A door closer's shaft comes out at both ends, and the end without an arm needs a cover that the fitter can pull off and push on by hand, on either side of the body. Measured outwards from a shoulder that the cover's rim lies level with, there is a neck 30.2 mm across and 2 mm long, then a flange 31 mm across up to 3.5 mm, and then the shaft's end with a parked screw, 14 mm across at most and reaching 18.1 mm. The door's face runs alongside, 17.4 mm from the shaft's axis. It is used indoors, in view, and 200,000 are needed a year.

A cover that snaps over a flange has to give a little, and polypropylene does. It is injection-moulded with an even 1.2 mm wall and 2 degrees of draft. At 21 mm high it clears the parked screw by 1.7 mm.

The inside is 31.8 mm across at the rim, which passes the flange with 0.4 mm to spare all round; once the cap is home, the draft leaves 0.3 mm there. A full ring inside would be stiff to push on, so three lugs of 30 degrees do the holding, and the wall between them bends. They reach 0.4 mm under the flange. A slope towards the rim leads them on, and a 45-degree ramp on the other side lets them off again when the cap is pulled. The same ramp lets the lugs strip off a plain core, so the mould needs no moving parts inside. The top edge is well rounded.

At the rim the cap is 34.2 mm across, which leaves 0.3 mm to the door. A lug bulges the wall by 0.4 mm as it passes the flange, so the fitter turns the wall between two lugs towards the door.

The model, in FreeCAD:

```python
"""Shaft cap. Rim at z = 0. The lugs have a lead-in below and a ramp above; the wall bends between them."""

from math import radians, tan
import FreeCAD as App
import Part
from FreeCAD import Vector

CORE_DRAFT = 2
BOSS_D = 31
GLAND_NECK_D, GLAND_NECK = 30.2, 2  # the cap snaps into this neck, which is the same on both sides of the body
CAP_H, CAP_WALL, CAP_PLAY, CAP_LUGS, CAP_LUG_ANGLE = 21, 1.2, 0.4, 3, 30

ORIGIN, AXIS = Vector(0, 0, 0), Vector(0, 0, 1)


def section(*points):
    """Half the section of a round piece, as (radius, height)."""
    corners = [Vector(r, 0, z) for r, z in points]
    return Part.Face(Part.makePolygon(corners + corners[:1]))


def edges_at(shape, height):
    """The round edges at this height."""
    return [e for e in shape.Edges if abs(e.CenterOfMass.z - height) < 1e-4]


inner = BOSS_D / 2 + CAP_PLAY
neck, top = GLAND_NECK_D / 2, inner - CAP_H * tan(radians(CORE_DRAFT))
cap = section(
    (inner, 0), (inner + CAP_WALL, 0), (top + CAP_WALL, CAP_H), (0, CAP_H), (0, CAP_H - CAP_WALL), (top, CAP_H - CAP_WALL)
).revolve(ORIGIN, AXIS, 360)
cap = cap.makeFillet(1 + CAP_WALL, edges_at(cap, CAP_H))
cap = cap.makeFillet(1, edges_at(cap, CAP_H - CAP_WALL))

crest = GLAND_NECK - 0.2 - (BOSS_D - GLAND_NECK_D) / 2
lug = section((inner, 0), (inner, crest + inner - neck), (neck, crest), (neck, crest - 0.3)).revolve(ORIGIN, AXIS, CAP_LUG_ANGLE)
for i in range(CAP_LUGS):
    cap = cap.fuse(lug.rotated(ORIGIN, AXIS, i * 360 / CAP_LUGS))

result = cap.removeSplitter()
Part.show(result)
```
